Where the cable ends in an RJ45 jack, this part holds eight wires while metal forks cut into them. Measure from the middle of the jack's lower front edge, y rearward, z up. The cable, 6.5 to 7.5 thick, comes from behind and is pulled with 30 N; its wires are about 1 across. Forks 0.46 x 2.0 (x, y) hang from a board at z 13.6 to z 3.7, at x ±4.9 and y 16.4, 19.0, 23.2 and 25.8. The block slides forward into a housing: side walls end at z 8.9 at y 14.1 and at 9.03 at the rear end, y 28.8, where rails stand 13 apart up to z 11.05, then 14.1; toward y 14.1 both widths taper by 0.26 and the rails' tops rise by 0.13; two side windows end at y 13.05, z 11.1 to 14.8. A cap from below brings 0.6 pushers to the forks, walls at |x| 2.35 to 3.15 and 7.45 to 8.25, a stop at z 2.0, and claws at y 21.1, z 4.8. V-0, 1,000,000 yearly.

Two rows of towers stand on either side of a wire channel 6.5 wide, 0.1 clear of the cap's walls. Pointed tips between the slots of each pair part its two wires.

A wire first rests in a round seat of 1.1 at z 4.1, until the cap drives it onto the fork. The slot pinches its insulation only in a lip 0.6 thick at each end; between the lips it has 1.2 of room. Each fork stands in a pocket 2.15 × 0.6 at its narrowest, which backs the tines, and a funnel leads it in.

At the rear, a jaw 5.8 wide bites 0.35 to 0.85 into the jacket and takes the pull. Slits free the two front corners as hooks, which snap into the housing's windows. Their catch faces are undercut by 15 degrees, so a pull draws them in.

I mould it in V-0 polycarbonate, drawn along the towers, with three slides for the seats, catch bars and tail. The catch bars' upper faces are undercut by 15 degrees too, so a slide drawn straight out would catch behind each by 0.15. The recess over each bar therefore has a core of its own in the slide, which draws first, 20 degrees upward. A level roof at the flange, z 7.75, would stop that core, so the recess's roof lies at z 6.5 at the mouth and leans 25 degrees. The core then leaves bar and roof by 5 degrees each and passes under the flange, and the roof still clears the claw's top at z 5.6.

The part in FreeCAD (millimetres):

```python
"""IDC block."""

import FreeCAD as App
import Part
from FreeCAD import Vector
from math import radians, sqrt, tan

DRAFT, PLAY = 0.5, 0.1
RAKE = 15  # degrees by which the catches of block and cap are undercut, so that a pull draws them in
NOSE_W = 14.5
BODY_W, BODY_L, BACK_Y, SEAM_Z = 16.5, 28.8, 14.1, 8.9
FLUTE_Y = (10.75, 13.05)
WINDOW_Y = (12.35, FLUTE_Y[1])
RAIL_X, RAIL_Z, TRACK_X = 6.5, 11.05, 7.05
REBATE_Y, REBATE_Z = 27.7, 15.7
RAIL_R = 0.3  # PC cracks at a notch: a quarter of a wall at the rails' roots
OVERTRAVEL = 0.2  # the block can go so far past its place, so that its barbs always drop in
ROW_X, ROW_Y, SLOTS = 5.2, 21.1, (-4.7, -2.1, 2.1, 4.7)
TOWER_X, TOWER_Z, SPIKE_X, SPIKE_Z, FLANGE_Z = (3.25, 7.35), 2.75, (3.9, 6.5), 2.0, 7.75
SLOT_W, FLARE_W, FLARE_Z = (0.66, 0.76), 2.1, 3.5
SEAT_D, SEAT_Z = 1.1, 4.1
LIP, WIRE_ROOM = 0.6, 1.2  # a slot pinches the insulation only in a lip at each end
CATCH_W, BAR_Z = 1.7, (4.2, 4.65)
CATCH_DEPTH = 0.55
CATCH_ROOF_Z, CATCH_ROOF_RAKE = 6.5, 25  # the core over a catch bar draws 20 degrees upward, between the rakes of bar and roof
PANEL_Y, PANEL_Z, PANEL_DEPTH = (2.1, 6.1), (8.3, 10.7), 0.5
HOOK_Z, BARB_X, BARB_LAND = (11.3, 13.1), NOSE_W / 2, 0.25
HOOK_X, HOOK_ROOT, HOOK_SLIT, SLIT_Z = 5.6, 17.2, 1.4, 10.3
BLADE_X, POCKET, TOWER_CORE = 4.9, (0.6, 2.15), (1.4, 1.0, 3.0)
FUNNEL_W, FUNNEL_H, FUNNEL_SLANT = 1.3, 0.7, 30
CHANNEL_Y, CHANNEL_Z = 28.1, 12.0
TAIL_W, TAIL_ROOT_W, TAIL_Y, TAIL_R, TAIL_EDGE = 10.6, 12.2, (29.7, 32.6), 0.8, 0.6
TAIL_WALL, TAIL_ROOM_W = 1.05, 7.9
CABLE_D, NECK_W, NECK_Z, NECK_R, MOUTH_W = 7.5, 6.0, 5.0, 0.8, 7.4  # for cable of 6.5 to 7.5
JAW_W, JAW_BEVEL, JAW_FLARE = 5.8, 0.5, 0.5  # the jaw bites 0.35 to 0.85 into the jacket and takes the cable's pull
BOARD_Z = 13.6
WIRING = {-1: (1, 2, 3, 6), 1: (8, 7, 4, 5)}  # the pins of the left and right row, from front to rear
SLOPE = tan(radians(DRAFT))
UNDERCUT = tan(radians(RAKE))
SIDE = BODY_W / 2
LAND_X = TRACK_X - (BODY_L - BACK_Y) * SLOPE
SEAT_X, CABLE_Z = TOWER_X[1] - LIP, CHANNEL_Z - CABLE_D / 2
BLADE_AT = {n: (side * BLADE_X, ROW_Y + y) for side, row in WIRING.items() for n, y in zip(row, SLOTS)}


def at_x(x, outline):
    """The y-z points of an outline, placed at x."""
    return [Vector(x, y, z) for y, z in outline]


def at_y(y, outline):
    """The x-z points of an outline, placed at y."""
    return [Vector(x, y, z) for x, z in outline]


def at_z(z, outline):
    """The x-y points of an outline, placed at z."""
    return [Vector(x, y, z) for x, y in outline]


def prism(points, along):
    """The closed outline through the points, extruded along a vector."""
    return Part.Face(Part.makePolygon([*points, points[0]])).extrude(along)


def span(x, y, z):
    """A box between the given limits; a single number for x is a centred width."""
    x = x if isinstance(x, tuple) else (-x / 2, x / 2)
    return Part.makeBox(x[1] - x[0], y[1] - y[0], z[1] - z[0], Vector(x[0], y[0], z[0]))


def mirrored(*half):
    """A half outline and its mirror image about u = 0."""
    return [*half, *((-u, v) for u, v in half[::-1])]


def both_sides(shape):
    """The shape and its mirror image about x = 0."""
    return shape.fuse(shape.mirror(Vector(0, 0, 0), Vector(1, 0, 0)))


def copies(tool, places):
    """The tool, repeated at each of the x-y places."""
    return [tool.translated(Vector(x, y, 0)) for x, y in places]


def drafted(size, z, height, taper, places):
    """Blocks that start with the given size at z and narrow by the taper; a negative height runs down."""
    loss = 2 * abs(height) * tan(radians(taper))
    wires = []
    for w, l, level in ((size[0], size[1], z), (size[0] - loss, size[1] - loss, z + height)):
        corners = at_z(level, [(-w / 2, -l / 2), (w / 2, -l / 2), (w / 2, l / 2), (-w / 2, l / 2)])
        wires.append(Part.makePolygon([*corners, corners[0]]))
    return copies(Part.makeLoft(wires, True, True), places)


def seam(y):
    """Height of the drafted joint between the housing's walls and the block's flange."""
    return SEAM_Z + (y - BACK_Y) * SLOPE


def tray_section(y):
    """Section at y of the tapered base that slides into the housing's track, up past the board."""
    inset = PLAY + (BODY_L - y) * SLOPE
    rail_x, track_x, rail_z, r = RAIL_X - inset, TRACK_X - inset, RAIL_Z + inset, RAIL_R - inset
    bulge = r * (1 - sqrt(0.5))
    bottom = at_y(y, [(-rail_x, PANEL_Z[0]), (rail_x, PANEL_Z[0]), (rail_x, rail_z), (track_x - r, rail_z)])
    top = at_y(y, [(track_x, rail_z + r), (track_x, REBATE_Z), (-track_x, REBATE_Z), (-track_x, rail_z + r)])
    left = at_y(y, [(-track_x + r, rail_z), (-rail_x, rail_z), (-rail_x, PANEL_Z[0])])
    return Part.Wire([
        *Part.makePolygon(bottom).Edges,
        Part.Arc(bottom[-1], Vector(track_x - bulge, y, rail_z + bulge), top[0]).toShape(),
        *Part.makePolygon(top).Edges,
        Part.Arc(top[-1], Vector(-track_x + bulge, y, rail_z + bulge), left[0]).toShape(),
        *Part.makePolygon(left).Edges,
    ])


def side_panels():
    """Three shallow pockets in each side, which run across the joint."""
    depth = (SIDE - PANEL_DEPTH, SIDE)
    panels = Part.makeCompound([
        span(depth, (ROW_Y - PANEL_Y[1], ROW_Y - PANEL_Y[0]), PANEL_Z),
        span(depth, (ROW_Y + PANEL_Y[0], ROW_Y + PANEL_Y[1]), PANEL_Z),
        span(depth, (ROW_Y - CATCH_W / 2, ROW_Y + CATCH_W / 2), (FLANGE_Z, PANEL_Z[1])),
    ])
    return both_sides(panels)


def blade_pockets(toward):
    """The eight pockets, which widen from the slots' floor toward the board (1) or the towers' tips (-1)."""
    return drafted(POCKET, FLANGE_Z, toward * (BOARD_Z - FLANGE_Z), -DRAFT, BLADE_AT.values())


def cable_seat():
    """The open-sided seat in the tail's outer wall, which the cable snaps into."""
    depth = TAIL_WALL + PLAY
    mouth = prism(
        at_y(TAIL_Y[1], mirrored((MOUTH_W / 2, TOWER_Z), (NECK_W / 2, NECK_Z), (NECK_W / 2, CABLE_Z))),
        Vector(0, -depth, 0),
    )
    bore = Part.makeCylinder(CABLE_D / 2, depth, Vector(0, TAIL_Y[1], CABLE_Z), Vector(0, -1, 0))
    seat = bore.fuse(mouth).removeSplitter()
    neck = [e for e in seat.Edges
            if e.BoundBox.YLength > PLAY and NECK_Z - PLAY < e.CenterOfMass.z < CABLE_Z - PLAY]
    return seat.makeFillet(NECK_R, neck)


def jaw_section(y, width):
    """Section at y of the notch in the jaw: round above, flared below."""
    a, b, top, c, d = at_y(y, [
        (-width / 2 - JAW_FLARE, TOWER_Z),
        (-width / 2, CABLE_Z),
        (0, CABLE_Z + width / 2),
        (width / 2, CABLE_Z),
        (width / 2 + JAW_FLARE, TOWER_Z),
    ])
    return Part.Wire([
        Part.LineSegment(a, b).toShape(),
        Part.Arc(b, top, c).toShape(),
        Part.LineSegment(c, d).toShape(),
        Part.LineSegment(d, a).toShape(),
    ])


# One row of towers with its wire slots and wire seats
slot_places = [(0, ROW_Y + y) for y in SLOTS]
slot = prism(
    at_x(0, mirrored((SLOT_W[0] / 2, FLANGE_Z), (SLOT_W[1] / 2, FLARE_Z), (FLARE_W / 2, SPIKE_Z))),
    Vector(TOWER_X[1], 0, 0),
)
tower_profile = prism(
    at_y(0, [(0, FLANGE_Z), (0, TOWER_Z), (TOWER_X[0], TOWER_Z), (SPIKE_X[0], SPIKE_Z), (SPIKE_X[1], SPIKE_Z),
             (TOWER_X[1], TOWER_Z), (TOWER_X[1], FLANGE_Z)]),
    Vector(0, BODY_L, 0),
)
wire_room = prism(
    at_x(TOWER_X[0] + LIP, mirrored((WIRE_ROOM / 2, FLANGE_Z), (WIRE_ROOM / 2 + FLANGE_Z * SLOPE, 0))),
    Vector(SEAT_X - TOWER_X[0] - LIP, 0, 0),
)
wire_seat = Part.makeCylinder(SEAT_D / 2, SIDE - SEAT_X, Vector(SEAT_X, 0, SEAT_Z), Vector(1, 0, 0))
block = prism(
    at_x(0, [(BACK_Y, FLANGE_Z), (BACK_Y, TOWER_Z), (CHANNEL_Y, TOWER_Z), (BODY_L, FLANGE_Z)]),
    Vector(TOWER_X[1], 0, 0),
)
block = block.fuse([
    span((0, TOWER_X[1]), (ROW_Y + SLOTS[0], ROW_Y + SLOTS[1]), (SPIKE_Z, TOWER_Z)),
    span((0, TOWER_X[1]), (ROW_Y + SLOTS[2], ROW_Y + SLOTS[3]), (SPIKE_Z, TOWER_Z)),
])
block = block.cut(copies(slot, slot_places)).common(tower_profile)
block = block.cut(copies(wire_room, slot_places)).cut(copies(wire_seat, slot_places))

# Middle tower: ramp, catch bar and core hole
floor = TOWER_X[1] - CATCH_DEPTH
roof = CATCH_ROOF_Z - CATCH_DEPTH * tan(radians(CATCH_ROOF_RAKE))
catch_cut = [
    prism(at_y(ROW_Y - CATCH_W / 2, outline), Vector(0, CATCH_W, 0))
    for outline in (
        [(floor, TOWER_Z), (TOWER_X[1], TOWER_Z), (TOWER_X[1], BAR_Z[0])],
        [(floor, BAR_Z[1] - CATCH_DEPTH * UNDERCUT), (TOWER_X[1], BAR_Z[1]), (TOWER_X[1], CATCH_ROOF_Z), (floor, roof)],
    )
]
core = Part.makeBox(*TOWER_CORE, Vector(ROW_X - TOWER_CORE[0] / 2, ROW_Y - TOWER_CORE[1] / 2, TOWER_Z))
block = both_sides(block.cut(catch_cut).cut(core))

# Flange, the base that runs in the tray, the end plate, and draft on the front end
flange = prism(
    at_x(-SIDE, [(BACK_Y, FLANGE_Z), (BODY_L, FLANGE_Z), (BODY_L, seam(BODY_L) - PLAY), (BACK_Y, SEAM_Z - PLAY)]),
    Vector(BODY_W, 0, 0),
)
base = Part.makeLoft([tray_section(BODY_L), tray_section(BACK_Y)], True, True)
base = base.common(span(BODY_W, (0, BODY_L), (0, BOARD_Z)))
end_plate = span(2 * (TRACK_X - PLAY), (REBATE_Y, BODY_L), (FLANGE_Z, REBATE_Z - PLAY))
front = BACK_Y + OVERTRAVEL
front_draft = prism(
    at_x(-SIDE, [(BACK_Y, SPIKE_Z), (front + (HOOK_Z[0] - SPIKE_Z) * SLOPE, SPIKE_Z), (front, HOOK_Z[0]), (BACK_Y, HOOK_Z[0])]),
    Vector(BODY_W, 0, 0),
)
block = block.fuse(flange).fuse(base).fuse(end_plate).cut(front_draft)

# A slit frees each front corner of the base as a hook, whose barb springs into the housing's window;
# its V floor leads the front blade into its pocket, which is closed all round the fork
inner = HOOK_X - HOOK_SLIT
slit = prism(
    at_y(HOOK_ROOT, [(inner, BOARD_Z), (inner, SLIT_Z), (BLADE_X, SLIT_Z - FUNNEL_H), (HOOK_X, SLIT_Z), (HOOK_X, BOARD_Z)]),
    Vector(0, BACK_Y - HOOK_ROOT, 0),
)
slits = both_sides(slit.fuse(span((HOOK_X, SIDE), (BACK_Y, HOOK_ROOT), (SLIT_Z, HOOK_Z[0]))))
flank, catch = LAND_X - PLAY, WINDOW_Y[1] - PLAY / 2
barb = prism(
    at_z(HOOK_Z[0], [(flank, WINDOW_Y[0]), (BARB_X, catch - BARB_LAND), (BARB_X, catch),
                     (flank, catch - (BARB_X - flank) * UNDERCUT)]),
    Vector(0, 0, HOOK_Z[1] - HOOK_Z[0]),
)
hooks = both_sides(span((HOOK_X, flank), (WINDOW_Y[0], BACK_Y), (HOOK_Z[0], BOARD_Z)).fuse(barb))
block = block.cut(slits).fuse(hooks)

# Tail with the cable seat, cored from both sides, and the cable channel
tail = prism(
    at_z(TOWER_Z, mirrored((TAIL_ROOT_W / 2, CHANNEL_Y), (TAIL_ROOT_W / 2, BODY_L), (TAIL_W / 2, TAIL_Y[0]), (TAIL_W / 2, TAIL_Y[1]))),
    Vector(0, 0, REBATE_Z - PLAY - TOWER_Z),
)
corners = [e for e in tail.Edges if e.BoundBox.ZLength > PLAY and e.CenterOfMass.y > TAIL_Y[1] - PLAY]
tail = tail.makeFillet(TAIL_R, corners)
rim = [e for e in tail.Edges if e.CenterOfMass.z < TOWER_Z + PLAY and e.CenterOfMass.y > TAIL_Y[0]]
tail = tail.makeFillet(TAIL_EDGE, rim)
tail_room = (CHANNEL_Y + TAIL_WALL, TAIL_Y[1] - TAIL_WALL)
room_size, room_place = (TAIL_ROOM_W, tail_room[1] - tail_room[0]), (0, sum(tail_room) / 2)
channel_size, channel_place = (2 * TOWER_X[0], CHANNEL_Y - FLUTE_Y[1]), (0, (FLUTE_Y[1] + CHANNEL_Y) / 2)
block = block.fuse(tail)
block = block.cut(drafted(channel_size, TOWER_Z, CHANNEL_Z - TOWER_Z, DRAFT, [channel_place]))
block = block.cut(drafted(room_size, TOWER_Z, CHANNEL_Z - TOWER_Z, DRAFT, [room_place]))
block = block.cut(drafted(room_size, REBATE_Z, BOARD_Z - REBATE_Z, DRAFT, [room_place]))
block = block.cut(cable_seat()).cut(side_panels())

# The tail's inner wall is the jaw: a notch narrower than the cable, bevelled behind and square against the pull
jaw = Part.makeLoft(
    [
        jaw_section(CHANNEL_Y - PLAY, JAW_W),
        jaw_section(tail_room[0] - JAW_BEVEL, JAW_W),
        jaw_section(tail_room[0] + PLAY, JAW_W + 2 * JAW_BEVEL),
    ],
    True,
    True,
)
block = block.cut(jaw)

# Blade pockets, each with a funnel for the fork
block = block.cut(blade_pockets(1)).cut(blade_pockets(-1))
block = block.cut(drafted((FUNNEL_W, POCKET[1]), BOARD_Z, -FUNNEL_H, FUNNEL_SLANT, BLADE_AT.values()))

result = block.removeSplitter()
Part.show(result)
```
